- Lowers the balance of an 86 g two-wheeled toy: some 15 g, as near the floor as it will go.
- Datum: ball's centre, x left, y rearward, z up, mm.
- Housing below: flat floor at z −32.5, round inside of radius 33.1, wheel wells beyond x ±10.3.
- Gearbox above: flat underside at z −23.6. Two gears of radius 6.3 hang below it at x ±3 to ±5.5, about an axis at y 10, z −23.6, with a bearing 4.8 across between them. Their axles, up to 3.8 across, run out to the wheels.
- Two vertical 2 mm screws at x 0, y 0.7 and 19.3 join housing and gearbox through it. Housing sleeves, 6.2 across, end at z −24.6.
- Nose roller 9 x 5.5, on a 2 x 10 pin lying in the housing at y −8.5, z −31.1. Nothing else holds the pin down; up to 20 N pushes it up. The housing's frame round roller and pin reaches up to z −30.1 and back to y −2.6; a wall and two bosses of the housing stand ahead of y −13.4.
- Sensor board over the front: underside z −23.2, locating holes 1.5 at (±5, −8). Two sensor hoods hang below it, 43.5° to either side of ahead, their flat backs 12.5 from the z axis.
- 100,000 a year. Cats bite, so no lead.

Fifteen grams in this gap means a dense metal. Lead is ruled out, and steel can't be die cast. Zinc at about 6.7 g/cm³ needs 2.2 cm³, which fits, and die casting gives all the pockets in one shot with 2 to 3.5° of draft.

The top is flat at z −23.6, against the gearbox. The block fills the width between the wheel wells in front, and narrows to a tongue between the gears behind. Pockets clear the gears and the bearing.

Over each sleeve only a 1 mm web remains. The two screws clamp these webs between housing and gearbox, so the ballast needs no screws of its own and can't rattle. It stays 0.25 mm off the housing's floor and round inside.

The nose has a tunnel for the roller. On either side its underside lies 0.05 mm over the pin, shuts it in and takes the 20 N. Two small pegs on top locate the sensor board. Two slots are cored from above.

CAD program (build123d, mm):

```python
"""Ballast."""

import math
from functools import cache
from build123d import *

CENTRE_Z = 35.6
BALL_R = 34.6
SKIN = 1.5
INNER_R = BALL_R - SKIN
DRAFT = 0.6
BASE_FLAT_Z = -34
WHEEL_R = 12
AXLE_Y, AXLE_Z = 10, WHEEL_R - CENTRE_Z
ROLLER_W = 5.5
ROLLER_Y, ROLLER_D, ROLLER_GAP = -8.5, 9, 0.35
ROLLER_PIN_D = 2
ROLLER_Z = ROLLER_D / 2 - CENTRE_Z
CLEAR_D = 2.4
WELL_D = 4.4
TUBE_D = WELL_D + 1.8
FOOT_U = 9.3
MODULE = 0.4
SHIFT = 0.3
STAGES = ((9, 27), (10, 28), (10, 30))
SPINE = 2.7
OUTPUT_FACE = (3, 5.5)
BEARING_D = 5.2
BALLAST_OUTLINE = ((4, -13), (10.1, -7), (10.1, 6.8), (2.6, 6.8), (2.6, 21.3))
BALLAST_WEB, BALLAST_GAP, ZINC_DRAFT, SHUT_OFF = 1, 0.25, 2, 3.5
BALLAST_CORES, BALLAST_CORE_SIZE = ((-6.7, -1.6), (6.7, -1.6)), (5.5, 1.8, 5)
SENSOR_PEGS, BOARD_PEG_D = ((-5, -8), (5, -8)), 1.5
SENSOR_Z, SENSOR_T = -23.2, 1.2
FAR = 90


def both_sides(half):
    """A closed outline from its half on +x."""
    return [*half, *((-x, y) for x, y in reversed(half))]


def post(d, z0, z1, draft=DRAFT):
    """A round post or core pin from its root at z0 to its tip at z1, where it is d across."""
    root = d + 2 * abs(z1 - z0) * math.tan(math.radians(draft))
    return Solid.make_cone(root / 2, d / 2, abs(z1 - z0), Plane((0, 0, z0), z_dir=(0, 0, z1 - z0)))


def ball(radius):
    return Solid.make_sphere(radius).rotate(Axis.Z, 90)


FEET = [(0, AXLE_Y + side * FOOT_U) for side in (-1, 1)]
FOOT_TOP = AXLE_Z - BALLAST_WEB
ROLLER_TOP = ROLLER_Z + ROLLER_PIN_D / 2
ROLLER_ROOF = ROLLER_Z + ROLLER_D / 2 + ROLLER_GAP


def round_pocket(x0, x1, radius):
    """A drafted pocket under the axle, for what turns there."""
    with BuildPart() as pocket:
        with BuildSketch(Plane(((x0 + x1) / 2, AXLE_Y, AXLE_Z))):
            Rectangle(abs(x1 - x0), 3 * radius)
        extrude(amount=-radius - 1, taper=SHUT_OFF)
        with Locations((0, AXLE_Y, AXLE_Z)):
            Cylinder(radius, FAR, rotation=(0, 90, 0), mode=Mode.INTERSECT)
    return pocket.part


def ballast_pockets():
    """Room for the two output gears, and for the gearbox's bearing between them."""
    gear_r = MODULE * (STAGES[2][1] / 2 + 1 - SHIFT) + 0.4
    return [*(round_pocket(side * (OUTPUT_FACE[0] - 0.7), side * (OUTPUT_FACE[1] + 0.8), gear_r) for side in (-1, 1)), round_pocket(-SPINE - 1, SPINE + 1, BEARING_D / 2)]


@cache
def make_ballast():
    """The two vertical screws clamp it between housing and gearbox. Its nose shuts the roller's pin in and takes the roller's load"""
    with BuildPart() as ballast:
        with BuildSketch(Plane.XY.offset(AXLE_Z)) as plan:
            Polygon(*both_sides(BALLAST_OUTLINE), align=None)
            fillet(plan.vertices(), 1)
        extrude(amount=BASE_FLAT_Z + SKIN + BALLAST_GAP - AXLE_Z, taper=ZINC_DRAFT)
        add(ball(INNER_R - BALLAST_GAP), mode=Mode.INTERSECT)
        roller_back = ROLLER_Y + ROLLER_D / 2 + ROLLER_GAP
        for wide, back, top in ((FAR, roller_back + 1.3, ROLLER_TOP + 0.05), (ROLLER_W + 2 * ROLLER_GAP, roller_back, ROLLER_ROOF)):
            with BuildSketch(Plane((0, back, top))):
                RectangleRounded(wide, 15, 0.5, align=(Align.CENTER, Align.MAX))
            extrude(amount=-8, taper=-ZINC_DRAFT, mode=Mode.SUBTRACT)
        with Locations(*FEET):
            add([post(TUBE_D + BALLAST_GAP, -BALL_R, FOOT_TOP, ZINC_DRAFT), post(CLEAR_D, FOOT_TOP, AXLE_Z, ZINC_DRAFT)], mode=Mode.SUBTRACT)
        add(ballast_pockets(), mode=Mode.SUBTRACT)
        with BuildSketch(Plane.XY.offset(AXLE_Z)):
            with Locations(*BALLAST_CORES):
                SlotOverall(*BALLAST_CORE_SIZE[:2], rotation=90)
        extrude(amount=-BALLAST_CORE_SIZE[2], taper=ZINC_DRAFT, mode=Mode.SUBTRACT)
        with Locations(*SENSOR_PEGS):
            add(post(BOARD_PEG_D - 0.2, AXLE_Z, SENSOR_Z + SENSOR_T + 0.6, ZINC_DRAFT))
    return ballast.part


result = make_ballast()
```
